- This part closes the end of a tool balancer's tension shaft, backs the lock spring and limits how far the knob can be pulled.
- Datum: the shaft's end face; plus points to the worker.
- Shaft: neck 8.6 mm across, from 0 to −9.6, with an M6 thread inside. A countersunk M6 screw, head 11.3 mm, sits with its top at +4.3.
- Driver: lies round the shaft with its top at −9.6, and must not ride up. Its square hole is 9 mm across.
- Lock wheel: 11.8 mm hole, upper face at −7.6. It must stop after rising 1.8 mm.
- Lock spring: 13.8 mm inside, 16.6 mm outside, from the wheel to +3.2. It pushes with 47 N, and 54 N when lifted.
- Knob: its bore, widening from 17.6 mm at −2.2 to 17.8 mm at the top, slides along the part and needs guiding. Its top is at +5.3.
- Hand pull: about 90 N.
- −10 to 50 °C, dust, oily gloves.
- 20,000 a year.

Spring seat, lift stop, driver keeper and knob guide all lie round one axis, so a single stepped sleeve does the four jobs. Its outside widens up to the flange, where the mould parts, and bore and countersink open at opposite ends. A two-part mould therefore makes it without slides. I chose PA6-GF30 for stiffness under the spring and the hand's pull.

- The 11.4 mm nose passes through the wheel and ends 0.2 mm above the driver, which keeps it down without clamping it.
- The step to 13.2 mm stops the wheel after 1.8 mm. It overlaps the wheel's hole by 0.7 mm all round, 27 mm². The spring takes 54 N of a 90 N pull; the other 36 N give 1.3 MPa.
- The sleeve above the step centres the spring.
- The 17.2 mm flange backs the spring's end and guides the knob with about 0.3 mm play a side.

An inner shoulder rests on the shaft's end, so the screw fixes every height at once. Its head lies 0.7 mm below the rim. A flat, 0.5 mm deep, on the flange keeps the gate's mark off the sliding knob.

CAD program (CadQuery, mm):

```python
"""Knob cap. It is screwed onto the shaft's end. Its flange backs the lock spring, its step ends the knob's lift, its nose keeps the driver down.
Heights are from the balancer's back face; the shaft's end, the brief's datum, is at 62.2."""

import cadquery as cq

PLAY = 0.2
TOOTH_H = 1.2
SEAT_Z = 44.2
SEAT_T = 3.7
WHEEL_T = 5.5
LIFT = 1.8
DRIVER_T = 3.2
SEAT_TOP = SEAT_Z + SEAT_T
WHEEL_Z = SEAT_TOP + TOOTH_H
WHEEL_TOP, DRIVER_Z = WHEEL_Z + WHEEL_T, WHEEL_Z + 0.3
COIL_TOP = 65.4
NECK_D = 8.6
SHAFT_TOP = 62.2
THREAD_D = 6
CAP_D = 17.2
CAP_TOP = 67.2
SLEEVE_D, NOSE_D = 13.2, 11.4  # the cap's steps
CAP_FLAT = 0.5  # keeps the mark of the mould's gate off the sliding knob
HEAD_D = 11.3
HEAD_Z = 66.5

foot, step, shank_r, head_r = DRIVER_Z + DRIVER_T + PLAY, WHEEL_TOP + LIFT, THREAD_D / 2 + PLAY, HEAD_D / 2 + PLAY
bore_r, cone_top = (NECK_D + PLAY) / 2, HEAD_Z - 0.5 + PLAY
cap = (
    cq.Workplane("XZ")
    .polyline([
        (bore_r + 0.05, foot), (NOSE_D / 2 - 0.05, foot), (NOSE_D / 2, step), (SLEEVE_D / 2, step),
        (SLEEVE_D / 2 + 0.1, COIL_TOP), (CAP_D / 2, COIL_TOP), (CAP_D / 2 - 0.05, CAP_TOP),
        (head_r + 0.05, CAP_TOP), (head_r, cone_top), (shank_r, cone_top - head_r + shank_r),
        (shank_r, SHAFT_TOP), (bore_r - 0.05, SHAFT_TOP),
    ])
    .close()
    .revolve(360, (0, 0, 0), (0, 1, 0))
)

# the rounded rims: radius of the rim, radius of its fillet
for rim_r, r in [(NOSE_D / 2 - 0.05, 0.3), (SLEEVE_D / 2 + 0.1, 0.2), (CAP_D / 2 - 0.05, 0.5), (head_r + 0.05, 0.3)]:
    cap = cap.edges("%CIRCLE").filter(lambda e: abs(e.radius() - rim_r) < 1e-3).fillet(r)

flat = (
    cq.Workplane("YZ")
    .workplane(offset=CAP_D / 2 - CAP_FLAT)
    .center(0, CAP_TOP)
    .rect(2 * CAP_D, CAP_D)
    .extrude(2 * CAP_FLAT)
)

result = cap.cut(flat)
```
